- Closes a valve actuator's gear housing from below, carries its output shaft and bolts to the valve. Heights run up from the valve's top face.
- Valve tops: ISO 5211 F07 (four M8 on 70 mm) and F05 (four M6 on 50 mm), on the diagonals, bolts from below.
- Housing: flat face at 21 mm, about 110 mm across, with a 99 mm bore above it. Four M6 threads at 39 mm to each side of both centre lines take screws from below. O-ring 96 × 2 mm.
- Output: a 35 mm journal in a 39 mm bush from 10 to 26 mm, whose top flange is 47 × 2 mm. An O-ring on the shaft comes down through the bush and seals at 5.5 mm in a 35.2 mm bore.
- Torque: 160 Nm at worst.
- IP67, -30 to 70 °C. Rain can reach the stem underneath.
- 3,000 a year.

The base must pass 160 Nm to the valve and keep water out. A356 in a gravity die suits its thick sections; the faces, fits and holes are machined.

- **Foot.** It is 93 mm across at the valve and widens to the housing's outline only at 14 mm. The four housing screws sit on the ledge outside it.
- **Ribs.** Four, 13.5 mm wide, run along the diagonals and hold both sets of threads. On the M6 circle each bolt takes 160 Nm/(4 × 25 mm) = 1.6 kN. ISO 5211 rates F05 at only 125 Nm, so a jam on this circle has to be tested. The holes are blind, so no water passes. Pockets between the ribs leave a 5 mm floor, 3 mm over the drains.
- **Spigot.** At 98.95 mm it centres the base in the housing. Its groove squeezes the 2 mm O-ring by a quarter.
- **Centre.** The boss leaves 4 mm round the bush. Below it an 18° cone leads the shaft's O-ring into its bore uncut.
- **Drains.** Two grooves, 2 mm deep, cross the foot and let out rain from round the stem.

The model, in CadQuery:

```python
"""Base flange."""

from math import asin, cos, degrees, radians, sin, tan
import cadquery as cq

STOCK, DRAFT = 1, 1.5
RUN = 0.05
SEAL_DEEP = 1.5
SEAL_WIDE = 2.7
LEAD_IN = 0.7
M6_TAP = 12
M6_DRILL = 14
M6_CLEAR = 6.6
DIAGONALS = (45, 135, 225, 315)
F07 = 70
F05 = 50
FOOT_R, FOOT_H, BASE_TOP, BASE_SCREW = 46.8, 14, 21, 39
SPIGOT_D, SPIGOT_TOP, BOSS_TOP, JOURNAL, BUSH_D, BUSH_Z = 99, 27.5, 24, 35, 39, 10
BARREL = (55.3, 45.7, 12)
DECK_Z = 104


def polar(r, angle):
    return r * cos(radians(angle)), r * sin(radians(angle))


def square(half):
    return [(half, half), (-half, half), (-half, -half), (half, -half)]


def turned(profile):
    """Revolves (r, z) points about z."""
    return cq.Workplane("XZ").polyline(profile).close().revolve(360, (0, 0, 0), (0, 1, 0))


def drilled(plane, places, d, depth, tap=0, tapped=0):
    """Holes into the face that lies on the plane, ending in the drill's point."""
    thread = [(tap / 2, 0), (tap / 2, -tapped), (d / 2, -tapped)] if tap else [(d / 2, 0)]
    hole = turned([(0, 0), *thread, (d / 2, -depth), (0, -depth - 0.18 * d)]).val()
    return cq.Workplane(plane).pushPoints(places).eachpoint(lambda loc: hole.moved(loc), True)


def rod(d, start, end):
    return [(0, start), (d / 2, start), (d / 2, end), (0, end)]


def tube(bore, d, start, end):
    return [(bore / 2, start), (d / 2, start), (d / 2, end), (bore / 2, end)]


def drafted(d, start, end):
    """The radius that draft leaves at the end of a pin."""
    return d / 2 - abs(end - start) * tan(radians(DRAFT))


def pin(d, start, end):
    """A core pin or boss, d across at its start, with draft."""
    return [(0, start), (d / 2, start), (drafted(d, start, end), end), (0, end)]


def seal_groove(d, z, depth=SEAL_DEEP, wide=SEAL_WIDE):
    return tube(d - 2 * depth, d + 1, z - wide / 2, z + wide / 2)


def lead_in(d, mouth, angle, way=1):
    """The cone that leads an O-ring into a bore"""
    return [(d / 2 + LEAD_IN, mouth), (d / 2, mouth + way * LEAD_IN / tan(radians(angle)))]


def tapered(outline, top, bottom, angle):
    """A solid that narrows from the outline at the top down to the bottom."""
    end = outline.offset2D(-(top - bottom) * tan(radians(angle)))[0]
    wires = [outline.moved(cq.Location((0, 0, top))), end.moved(cq.Location((0, 0, bottom)))]
    return cq.Workplane(obj=cq.Solid.makeLoft(wires, True))


def bulged(side, corner, radius):
    """A square with arched sides."""
    points = square(corner)
    outline = cq.Workplane().moveTo(*points[-1])
    for k in range(4):
        outline = outline.threePointArc(polar(side, 90 * k), points[k])
    wire = outline.close().val()
    return wire.fillet2D(radius, wire.Vertices())


def barrel(bottom):
    return tapered(bulged(*BARREL), DECK_Z + STOCK, bottom, 1)


def pocket(inner, outer, rib, radius):
    """The outline of a pocket between two diagonal ribs."""
    a, b = (45 - degrees(asin(rib / 2 / r)) for r in (inner, outer))
    wire = (
        cq.Workplane()
        .moveTo(*polar(outer, -b))
        .threePointArc((outer, 0), polar(outer, b))
        .lineTo(*polar(inner, a))
        .threePointArc((inner, 0), polar(inner, -a))
        .close()
        .val()
    )
    return wire.fillet2D(radius, wire.Vertices())


UNDERSIDE = cq.Plane((0, 0, 0), (1, 0, 0), (0, 0, -1))


def base_casting():
    part = (
        barrel(FOOT_H)
        .cut(turned(rod(200, BASE_TOP + STOCK, DECK_Z + 2 * STOCK)))
        .union(turned(pin(2 * FOOT_R, FOOT_H, -STOCK)))
        .union(turned(pin(SPIGOT_D + 2.4, BASE_TOP, SPIGOT_TOP + STOCK)))
        .cut(turned(pin(89, SPIGOT_TOP + STOCK, BOSS_TOP + STOCK)))
    )
    core = tapered(pocket(23.5, 43.5, 13.5, 3), BOSS_TOP + STOCK, 5, 2.5)
    for angle in (0, 90, 180, 270):
        part = part.cut(core.rotate((0, 0, 0), (0, 0, 1), angle))
    part = part.cut(turned([(0, BOSS_TOP + 1), (BUSH_D / 2 - 1, BOSS_TOP + 1), (BUSH_D / 2 - 1.5, BUSH_Z + 0.5), (JOURNAL / 2 - 1, BUSH_Z + 0.5),
                            (JOURNAL / 2 - 1.2, 4), (JOURNAL / 2 - 1, -1), (0, -1)]))
    # drain grooves
    drain = (
        cq.Workplane("YZ")
        .polyline([(-2.4, -2), (2.4, -2), (1.7, 2), (-1.7, 2)])
        .close()
        .extrude(FOOT_R + 1, both=True)
        .edges("|X and >Z")
        .fillet(1.6)
    )
    for angle in DIAGONALS[:2]:
        part = part.cut(drain.rotate((0, 0, 0), (0, 0, 1), angle - 22.5))
    return part


SEAL_BORE, BUSH_FLOOR = JOURNAL + 0.2, BUSH_Z - 0.5
BASE_BORE = [(0, BOSS_TOP), (BUSH_D / 2, BOSS_TOP), (BUSH_D / 2, BUSH_FLOOR), *lead_in(SEAL_BORE, BUSH_FLOOR, 18, -1),
             (SEAL_BORE / 2, -1.5), (0, -1.5)]

part = base_casting()
for profile in (rod(100, -1, 0), tube(SPIGOT_D - RUN, 140, BASE_TOP, 30), rod(100, SPIGOT_TOP, 30), rod(50, BOSS_TOP, 30),
                seal_groove(SPIGOT_D, BASE_TOP + 3.2), BASE_BORE):
    part = part.cut(turned(profile))

result = (
    part
    .cut(drilled(UNDERSIDE, [polar(F07 / 2, a) for a in DIAGONALS], 6.8, 19, 8, 16))
    .cut(drilled(UNDERSIDE, [polar(F05 / 2, a) for a in DIAGONALS], 5, M6_DRILL + 3, 6, M6_TAP + 3))
    .cut(drilled(cq.Plane.XY((0, 0, BASE_TOP)), square(BASE_SCREW), M6_CLEAR, 8))
)
```
